- The user raises this knob with the thumb to fill a dispenser's syringe, and lowers it to empty it.
- Depths are from the floor of the channel in the handle's back; heights from the centre of the link's hole, with the link at its lowest.
- Channel: 13 mm wide. A slot in its floor is 6 mm wide and reaches from −6.6 to 58 mm.
- The knob must stop against the slot's upper end after rising 52 mm, but must not touch the lower end: there the piston stops first.
- Link inside the handle: 2 mm thick, its near face 2.3 mm and its far face 4.3 mm behind the floor. Its hole is 5.2 mm wide and 6 mm high. The knob is fitted from outside.
- A fixed wall lies 5.6 mm behind the floor.
- Load: 30 N up or down.
- Gloved hands, 70% ethanol, 4 to 40 °C; 10,000 a year.

The stop sets the length: 58 mm less 52 mm of travel leaves 6 mm above the centre, so the knob is 12 mm long. That also leaves 0.6 mm free at the bottom, where the piston has to land first.

Two shoes under its ends run in the slot with 0.15 mm on each side. They keep the knob straight, and the upper one meets the slot's end. The plate above is 11 mm wide and carries four ribs across the thumb's push.

Two hooks pass through the slot and snap behind the link. They are 5.8 mm high, so they nearly fill its hole and pass the load both ways. Bending at their roots is 30 N × 3.4 mm on a section modulus of 10 mm³, about 10 MPa. Snapping in strains them by 1.5 × 0.9 × 0.35/4.45² = 2.4%. Acetal suits both, slides well in the handle and stands ethanol. It is moulded, with two slides for the barbs.

CAD program (build123d, mm):

```python
"""Filling knob. X points up from the centre of the link's hole and Z outward; z = 0 lies 0.1 mm outside the channel's floor."""

from build123d import *

CHANNEL_X = 20.8
SLOT_HALF = 3
KNOB_L = 12
KNOB_HOOKS = (5.2, 5.8)
LINK_X = 12
LINK_FRONT = [(LINK_X, 133.7), (LINK_X, 143.5), (15.3, 148.5), (15.3, 228), (16.5, 232), (16.5, 243.5)]
CUT = Mode.SUBTRACT


def prism(plane, points, half, taper=0):
    """An outline drawn out to both sides of its plane."""
    with BuildPart() as solid:
        with BuildSketch():
            Polygon(*points, align=None)
        extrude(amount=half, taper=taper)
        mirror(about=Plane.XY)
    return plane * solid.part


def both(solid):
    """A feature and its twin on the other side."""
    return [solid, solid.mirror(Plane.XZ)]


def hooks(span, width, grip, thick=0.8, lead=0.9):
    """Two snap hooks under z = 0, for a hole that is span wide in Y."""
    y = span / 2 - 0.05
    return both(prism(Plane.YZ, [(y - thick, 0), (y - thick, -grip - lead), (y - 0.2, -grip - lead), (y + 0.4, -grip), (y, -grip), (y, 0)], width / 2))


end = KNOB_L / 2
with BuildPart() as knob:
    add(prism(Plane.XZ, [(-end, 0), (end, 0), (end, 1), (4.2, 2.8), (-3.6, 2.8), (-end, 1.2)], 5.5))
    with BuildSketch(Plane.XZ):  # thumb ribs
        with Locations((0.3, 2.8)), GridLocations(2, 0, 4, 1):
            Circle(0.7)
    extrude(amount=5, both=True)
    add(both(prism(Plane.XY, [(end, 3.4), (end, 5.5), (end - 2, 5.5)], 5)), mode=CUT)  # tapered nose
    with Locations((0, 0, -1)), GridLocations(KNOB_L - 1.5, 0, 2, 1):  # shoes in the slot
        Box(1.5, 2 * SLOT_HALF - 0.3, 2)
    add(hooks(*KNOB_HOOKS, CHANNEL_X + 0.15 - LINK_FRONT[-1][0], thick=0.9))

result = knob.part
```
